Design the rear wall of an underwater projector: it closes the housing and carries the motor, about 35 kg with a 1,600 N peak force. z runs forward from its rear face, x to port; each hole circle is evenly spaced, and its first angle counts from x.

- Housing: bore 220 mm, starting at z = 18; an 8 mm mounting plate lies between. Twelve M8 screws on radius 131, from 15°, clamp all, and six 11 mm water ducts on radius 130, from 30°, pass through. Outside limit: a frame bore of radius 143.5.
- Motor: rear face at z = 32, with a 70 mm recess 4.5 deep and four M10 threads on radius 60, from 45°. Eight 12.5 mm air passages on radius 98, from 22.5°. A rod end with an M10 nut and a 30 mm stop plate comes back to z = 10.
- Behind: a rubber bladder whose rim, 235 across and 2.5 thick, is clamped by a flat ring; its core hangs on two M5 screws on radius 40, from 0°.

Seawater outside, air at the same pressure inside. Six a year.

Seawater reaches the flange and its ducts, so I turn the wall from phosphor bronze. Spigot, seal groove and motor pilot are cut in one chucking, which puts the motor true to the housing.

The flange is 10 mm thick at radius 142.5. The spigot, radius 109.95, runs on to z = 32 and meets the motor. Its groove squeezes a 4 mm O-ring by 20%, at z = 25, inside the housing's bore.

The M10 heads sink into counterbores from behind and end 1 mm below the surface, so the bladder's core lies flat. That still leaves 19 mm of bronze under them. A 2 mm recess squeezes the bladder's 2.5 mm rim by a fifth.

A pocket of 44 mm clears the rod's nut and stop plate and ends 2 mm behind the rod. An 8 mm hole in its floor lets it breathe.

The part in CadQuery (millimetres):

```python
"""Motor bulkhead."""

import cadquery as cq

PROJECTOR_R = 142.5
BOLT_R = 131
HOUSING_BORE = 110
GLAND_DEEP = 2
GLAND_R = 122
BACK_T, BACK_SPIGOT, BACK_POCKET, BACK_GROOVE, BACK_GROOVE_Z, BACK_SEAT = 10, 22, 24, 5, 25, 11
POT_SCREW_R = 60
PILOT_R = 35
PILOT_L = 4
VENT_R, VENT_D = 98, 12.5  # the air behind the piston passes them at 26 m/s at full stroke and 20 Hz
CORE_SCREW_R = 40
DUCT_R, DUCT_D = 130, 11  # six ducts lead the sea to the space round the bladder; with the air at 188 m depth they resonate at 16 Hz, below the projector's lowest 20 Hz
M5_PITCH, M5_TAP_DRILL = 0.8, 4.2
SMALL_TAP = 10


def tapped(size, pitch, tap_drill, depth):
    """A blind thread, with its tap drill two pitches deeper."""
    core, floor = tap_drill / 2, depth + 2 * pitch
    return (
        cq.Workplane("XZ")
        .polyline([(0, 0), (size / 2, 0), (size / 2, depth), (core, depth), (core, floor), (0, floor + 0.6 * core)])
        .close()
        .revolve(360, (0, 0), (0, 1))
    )


r, top, pilot = HOUSING_BORE - 0.05, BACK_T + BACK_SPIGOT, PILOT_R - 0.03
z0, z1, floor = BACK_GROOVE_Z - BACK_GROOVE / 2, BACK_GROOVE_Z + BACK_GROOVE / 2, HOUSING_BORE - 3.2
pilot_top = top + PILOT_L

half = [
    (0, GLAND_DEEP),
    (GLAND_R, GLAND_DEEP),
    (GLAND_R, 0),
    (PROJECTOR_R - 2.5, 0),
    (PROJECTOR_R, 2.5),
    (PROJECTOR_R, BACK_T - 0.5),
    (PROJECTOR_R - 0.5, BACK_T),
    (r, BACK_T),
    (r, z0),
    (floor, z0),
    (floor, z1),
    (r, z1),
    (r, top - 1),
    (r - 1, top),
    (pilot, top),
    (pilot, pilot_top - 0.5),
    (pilot - 0.5, pilot_top),
    (22.5, pilot_top),
    (22, pilot_top - 0.5),
    (22, top - BACK_POCKET),
    (0, top - BACK_POCKET),
]
wall = cq.Workplane("XZ").polyline(half).close().revolve(360, (0, 0), (0, 1))

holes = (
    cq.Workplane("XY")
    .circle(8 / 2).extrude(top)
    .polarArray(BOLT_R, 15, 360, 12).circle(9 / 2).extrude(top)
    .polarArray(DUCT_R, 30, 360, 6).circle(DUCT_D / 2).extrude(top)
    .polarArray(VENT_R, 22.5, 360, 8).circle(VENT_D / 2).extrude(top)
)
wall = wall.cut(holes)

core_screw = tapped(5, M5_PITCH, M5_TAP_DRILL, SMALL_TAP)
for x in (CORE_SCREW_R, -CORE_SCREW_R):
    wall = wall.cut(core_screw.translate((x, 0, GLAND_DEEP)))

pot_screws = (
    cq.Workplane("XY", origin=(0, 0, GLAND_DEEP))
    .polarArray(POT_SCREW_R, 45, 360, 4).circle(5.5).extrude(top)
    .polarArray(POT_SCREW_R, 45, 360, 4).circle(9).extrude(BACK_SEAT)
)
wall = wall.cut(pot_screws)

result = wall
```
